The outer shell of a robotic mower rests on four rubber posts and must come off for repair without tools, yet stay on when somebody lifts the mower by it. This piece joins post and shell. The post's flat top, 15 mm across, is the datum, with an M4 thread 5.5 mm deep in its middle. The shell carries a 10 mm steel ball on a 6 mm neck that points up; the ball's centre belongs 11.5 mm above the datum. When the shell is bumped, the post leans and the ball turns up to 16° in any direction. The mower weighs 133 N, and lifted by one side it hangs on two posts: 67 N each. Outdoors; 80,000 a year.

Acetal suits a snap that also has to swivel: it is springy and slides on steel without grease. Two upright jaws, 3.4 mm thick and 8.4 mm apart, stand on a 3.5 mm floor. Each has a 5.5 mm eye at the ball's height, and the ball bulges 0.8 mm into it.

To let the ball pass, each jaw bends by 0.8 mm over about 10.8 mm: 1.5 × 3.4 × 0.8 / 10.8² = 3.5 % strain, which acetal takes for an occasional snap. The summer sun sets the thickness. I estimate that 3 mm jaws hold 90 N at room temperature, against the 67 N needed; but at 50 °C acetal is about a third softer, and they would hold 60 N, 7 N too little. Jaws of 3.4 mm hold 90 × (3.4 / 3)³ = 131 N at room temperature, and two thirds of that, 87 N, when warm. A pull test must confirm it, on a warm socket too. For repair, the shell is pulled off one corner at a time, with the mower held down; 131 N is a firm pull, but needs no tool.

The strain peaks at the jaws' roots, and acetal cracks from sharp inside corners, so the roots have a 0.5 mm radius. The screw's head, 7.6 mm across, would foul it on a flat floor; a raised seat, 7 mm across and 0.2 mm high, lifts the head clear, and leaves 0.6 mm between head and ball.

The gap widens at the top, which guides the ball in and clears its neck at 16°. An M4 screw through the floor holds the socket, its head below the ball. Two side pins in the tool form the eyes.

CAD program (CadQuery, mm):

```python
"""Ball socket. It stands on a rubber post. The shell's ball snaps into the eyes of two jaws, which hold it with about 131 N against a pull upward, or 87 N in the summer sun; pressed down, it bears on the eyes' lower edges, where the jaws are far stiffer"""

import cadquery as cq

POST_H = 20
BALL_Z = 31.5
JAW, JAW_GAP, JAW_EYE, JAW_FLOOR = (3.4, 13), 8.4, 5.5, 3.5
JAW_ROOT, SCREW_SEAT = 0.5, (7, 0.2)  # the radius at the jaws' roots, and the seat that lifts the screw's head clear of it: across and high

(thick, wide), gap, centre = JAW, JAW_GAP / 2, BALL_Z - POST_H

plan = cq.Sketch().rect(JAW_GAP + 2 * thick + 0.2, wide + 0.2).vertices().fillet(1)
body = cq.Workplane("XY").placeSketch(plan).extrude(centre + 5.2, taper=0.52)

side_view = [(gap - 0.08, JAW_FLOOR), (gap + 0.03, centre + 3.6), (gap + 1.4, centre + 6.2)]
opening = (
    cq.Workplane("XZ")
    .polyline([*side_view, *[(-x, z) for x, z in side_view[::-1]]])
    .close()
    .extrude(wide, both=True)
    .faces("<Z")
    .edges("|Y")
    .fillet(JAW_ROOT)
)
seat = cq.Workplane("XY", origin=(0, 0, JAW_FLOOR - 1)).circle(SCREW_SEAT[0] / 2).extrude(1 + SCREW_SEAT[1])
screw_hole = cq.Workplane("XY").circle(4.3 / 2).extrude(JAW_FLOOR + 1)
jaw_eyes = cq.Workplane("YZ", origin=(0, 0, centre)).circle(JAW_EYE / 2).extrude(gap + thick + 1, both=True)

result = body.cut(opening).union(seat).cut(screw_hole).cut(jaw_eyes)
```
